Rejected connectors, 90 × 8 × 10 mm, are dropped by hand into a chute on the machine's deck and fall through a hole into a bin. This part is the chute's right-hand wall. Take x from the middle of the chute and heights from the deck.

The hole in the deck reaches to x = 40. At the top, 217 mm up, the mouth should open to about x = 84, so that a hand finds it easily. The front and back sheets stand 40 mm apart; both will be cut to follow the line you choose, and joined to your edges. The left wall is upright at x = −84. The load is only the falling connectors, a few grams each. Twelve are needed a year.

A connector has to go from a wide mouth to a narrower hole without lodging on the way. One straight slope from mouth to deck would guide it down onto the 3.5 mm of deck between wall and hole. I use a bent wall instead. It slopes in from x = 84 at the top to x = 45 at 105 mm, then drops straight to the deck. The slope is only 19° from upright, so the part keeps sliding. At the bend it leaves the wall, still moving sideways: from the top of the slope it reaches about 1.4 m/s, falls the last 105 mm in 0.06 s and is then some 30 mm clear of the wall, well past the hole's edge, which is 3.5 mm from the wall.

The wall is one strip of 1.5 mm stainless 304, 40 mm wide, laser-cut with a single bend. It needs no coating that sliding connectors could wear off. Laser cutting leaves the top edge sharp, and hands reach past it: both its corners are brushed by hand, to a break of about 0.3 mm, before the wall is welded in. The plain edges fit between the front and back sheets and can be welded from outside.

The part in build123d (millimetres):

```python
"""Chute slope. x runs from the middle of the chute, y from the deck's front edge and z from the deck's top."""

from collections import namedtuple
from build123d import *

class Span(namedtuple("Span", "x0 x1 y0 y1 z0 z1")):
    """The faces of a block; x, y, z are its middle and w, d, h its sizes."""
    x = property(lambda s: (s.x0 + s.x1) / 2)
    y = property(lambda s: (s.y0 + s.y1) / 2)
    z = property(lambda s: (s.z0 + s.z1) / 2)
    w = property(lambda s: s.x1 - s.x0)
    d = property(lambda s: s.y1 - s.y0)
    h = property(lambda s: s.z1 - s.z0)


UP = (0, 0, 1)
RIGHT = (1, 0, 0)
BACK = (0, 1, 0)
SKIN = 1.5
CHUTE = Span(-84, 84, 486, 529, 0, 217)
CHUTE_KNEE = (45, 105)


def across(axis, level):
    """The sketch plane square to an axis: (y, z) for X, (x, z) for Y, (x, y) for Z."""
    return {"X": Plane.YZ.offset(level), "Y": Plane.XZ.offset(-level), "Z": Plane.XY.offset(level)}[axis]


def prism(axis, outline, start, end, mode=Mode.ADD):
    """Sketches an outline of corners (u, v) or (u, v, radius) and extrudes it along an axis."""
    with BuildSketch(across(axis, start)) as sketch:
        with BuildLine():
            Polyline(*[corner[:2] for corner in outline], close=True)
        make_face()
        for u, v, radius in (corner for corner in outline if len(corner) > 2 and corner[2]):
            fillet(sketch.vertices().sort_by_distance((u, v, 0))[0], radius)
    extrude(sketch.sketch, amount=end - start, dir={"X": RIGHT, "Y": BACK, "Z": UP}[axis], mode=mode)


def beside(line, gap):
    """The line that runs a gap to the left of an open line, with the way each corner turns (1 left, -1 right, 0 at the ends)."""
    ways = [(Vector(b[:2]) - Vector(a[:2])).normalized() for a, b in zip(line, line[1:])]
    out = []
    for corner, a, b in zip(line, ways[:1] + ways, ways + ways[-1:]):
        shift, turn = (a + b) * (gap / (1 + a.dot(b))), a.cross(b).Z
        out.append((corner[0] - shift.Y, corner[1] + shift.X, (turn > 1e-6) - (turn < -1e-6)))
    return out


def folded(axis, line, thickness, start, end):
    """Sheet that lies to the left of a line. A bend's inner radius is the corner's third number, or one thickness."""
    near, far = [], []
    for corner, (u, v, turn) in zip(line, beside(line, thickness)):
        inner = corner[2] if len(corner) > 2 else thickness
        near.append((*corner[:2], abs(turn) * (inner + thickness * (turn > 0))))
        far.append((u, v, abs(turn) * (inner + thickness * (turn < 0))))
    prism(axis, near + far[::-1], start, end)


def chute_outline(foot):
    return [(CHUTE.x0, foot), (CHUTE_KNEE[0], foot), CHUTE_KNEE, (CHUTE.x1, CHUTE.z1), (CHUTE.x0, CHUTE.z1)]


with BuildPart() as piece:
    folded("Y", chute_outline(0)[1:4], SKIN, CHUTE.y0 + SKIN, CHUTE.y1 - SKIN)  # both corners of the top edge are broken by 0.3, brushed by hand before welding

result = piece.part
```
